Each foot pivot of a palletizing robot's two booms turns in a pair of blocks, so we need four per robot, 400 a year.

Datum: the pivot axis, at the block's inner face next to the boom. The block stands on a carriage face 70 mm below the axis. There the carriage offers M12 threads at ±58 mm along the block and 8 mm dowels, standing 8 mm proud, at ±22. All four lie 13 mm out from the inner face.

The block holds a 50 x 68 x 7 seal, innermost, then a 40 x 68 x 19 taper roller bearing from 8 to 27 mm, whose outer ring is 14.5 mm wide and starts at 12.5 mm. The boom's 40 mm stub is already in place when the block goes on, and the bearing's inner ring must be pressed on afterwards. A round cover of 96 mm, with four M5 on an 82 mm circle and shims of about 0.9 mm, sets the bearing. Grease must get in.

An overrun loads a block with up to 20 kN along the carriage or 24 kN away from it.

The assembly order settles the main feature: the 68 mm bore goes right through, so that the inner ring can be pressed on from outside by its own face. The cover then closes the bore and pushes the outer ring in.

The block is milled from C45 flat bar, with outline, foot and bore in one set-up so that the axis height is true. It is 26.1 mm thick, which leaves the last 0.9 mm to the shim. The ring round the bore has a 48 mm radius. That gives 14 mm of wall, enough for the M5 threads, and passes the M12 heads with 1 mm to spare.

The foot is 144 mm long and 30 mm high. A 20 kN push at 70 mm makes 1.4 kN m, or about 12 kN on one M12; the 24 kN pull puts the same on each of the two. Two dowel holes locate the block. An M6 hole in the top, 9.5 mm from the inner face, brings grease in between the seal and the bearing's outer ring.

The part in build123d (millimetres):

```python
"""Shaft block. Bored right through, so that the cone is pressed on by its own ring, from outside."""

from math import cos, radians, sin
from build123d import *

T1 = 0.91
PITCH = {3: 0.5, 4: 0.7, 5: 0.8, 6: 1, 8: 1.25, 10: 1.5, 12: 1.75, 16: 2, 20: 2.5}
CLEAR = {3: 3.4, 4: 4.5, 5: 5.5, 6: 6.6, 8: 9, 10: 11, 12: 13.5, 16: 17.5, 20: 22}
LEAD_IN = 0.6
SLIP = 0.03  # added to a hole that is pushed over its dowel by hand
CUP_TIGHT = 0.04
DOWEL_D = 8


def polar(r, angle, about=(0, 0)):
    return about[0] + r * cos(radians(angle)), about[1] + r * sin(radians(angle))


def bolt_circle(d, count, first=0):
    return [polar(d / 2, first + k * 360 / count) for k in range(count)]


BLOCK_H, BLOCK_L, BLOCK_FOOT, BLOCK_R, BLOCK_NECK, BLOCK_X, BLOCK_MID = 70, 144, 30, 48, 40, 79, 13
BLOCK_BOLT = 58
BLOCK_DOWEL = 22
BLOCK_COVER_BOLTS = bolt_circle(82, 4, 45)
BEARING_D = 68
BEARING_W = 19
SEAL_W = 7
TRUNNION_SHOULDER = BLOCK_X + SEAL_W + 1
TRUNNION_END = TRUNNION_SHOULDER + BEARING_W
BLOCK_T, BLOCK_PORT = TRUNNION_END - T1 - BLOCK_X, SEAL_W + 2.5  # a shim makes up the rest; grease enters between seal and cup
X, Y, Z = Vector(1, 0, 0), Vector(0, 1, 0), Vector(0, 0, 1)


def holes(d, points, depth=None, on=Plane.XY):
    with Locations(on), Locations(*points):
        Hole(d / 2, depth)


def tapped(d, points, depth, on=Plane.XY):
    """Blind threads, drilled three pitches deeper."""
    holes(d, points, depth, on)
    holes(d - PITCH[d], points, depth + 3 * PITCH[d], on)


def rims(part, *circles):
    """The round edges about the z axis that are given as (diameter, z)."""
    return [e for e in part.edges().filter_by(GeomType.CIRCLE)
            if any(abs(2 * e.radius - d) < 0.01 and (e.arc_center - Z * z).length < 0.01 for d, z in circles)]


def nearest(sketch, *points):
    return [sketch.vertices().sort_by_distance((*p, 0))[0] for p in points]


def mirrored(half):
    return [*half, *[(-x, y) for x, y in reversed(half)]]


x, shoulder, seat = BLOCK_L / 2, BLOCK_FOOT - BLOCK_H, BEARING_D - CUP_TIGHT
foot = Plane((0, -BLOCK_H, -BLOCK_MID), X, -Y)
with BuildPart() as part:
    with BuildSketch() as sketch:
        Polygon(*mirrored([(x, -BLOCK_H), (x, shoulder), (BLOCK_NECK, shoulder), (BLOCK_NECK, 0)]))
        Circle(BLOCK_R)
        fillet(nearest(sketch, *mirrored([(BLOCK_NECK, shoulder), (BLOCK_NECK, shoulder + 14)])), 8.5)
    extrude(amount=-BLOCK_T)
    holes(seat, [(0, 0)])
    chamfer(rims(part, (seat, 0), (seat, -BLOCK_T)), LEAD_IN)
    holes(CLEAR[12], mirrored([(BLOCK_BOLT, 0)]), on=foot)
    holes(DOWEL_D + SLIP, mirrored([(BLOCK_DOWEL, 0)]), 15, foot)
    tapped(5, BLOCK_COVER_BOLTS, 13, Plane.YX.offset(BLOCK_T))
    holes(6, [(0, 0)], BLOCK_R, Plane((0, BLOCK_R, -BLOCK_PORT), z_dir=Y))  # for the grease nipple

result = part.part
```
